At each front corner of a machine base, this piece closes the end of a hollow control panel and ties the panel to the base's side wall. Take y back from the base's front and z from its top. The panel's outline runs from (42, 0) down a slope to (0, −42), to (0, −83), back to (9, −83) and down to (9, −115). It has M4 threads at (5, −45), (5, −78) and (14, −110); the wall, which starts at y 72, has them at (88, −28) and (88, −95). Panel and controls weigh about 2.5 kg, and a hand may hit the stop button with 100 N, so one corner takes up to 103 N near y 21. Two per machine, 400 a year, in sight, indoors.

A flat plate can both cover the open end and carry the panel. It follows the panel's outline at the front and runs back to y 100, past the wall's two screws.

The hit sets the load. 103 N acts 67 mm ahead of the rear screws, which are 67 mm apart: 103 N along the base and 52 N down at each, together 115 N. An M4 tightened to about 1,500 N holds some 225 N by friction, so the joint doesn't slip.

I laser-cut it from 2 mm 5052 and anodise it. The front holes leave 2.75 mm of metal to the edge. All five are plain 4.5 mm holes without countersinks, so the plate has no inside or outside, and one part fits both corners.

CAD program (CadQuery, mm):

```python
"""Front cap."""

import cadquery as cq

CLEARANCE = {3: 3.4, 4: 4.5, 5: 5.5, 6: 6.6}

BASE_H = 115
PANEL_T = 2
SLOPE = 42
STEP_Z = -83
STEP_D = 9
CAP_SCREWS = [(5, -45), (5, -78), (14, -110), (88, -28), (88, -95)]

FRONT_OUTLINE = [(SLOPE, 0), (0, -SLOPE), (0, STEP_Z), (STEP_D, STEP_Z), (STEP_D, -BASE_H)]

part = (
    cq.Workplane("YZ")
    .polyline([(100, 0), *FRONT_OUTLINE, (100, -BASE_H)])
    .close()
    .extrude(PANEL_T / 2, both=True)
    .edges("|X and (not >Y)")
    .fillet(1)
    .edges("|X and >Y")
    .fillet(2)
)

# Clearance holes
holes = cq.Workplane("YZ").pushPoints(CAP_SCREWS).circle(CLEARANCE[4] / 2).extrude(PANEL_T, both=True)

result = part.cut(holes)
```
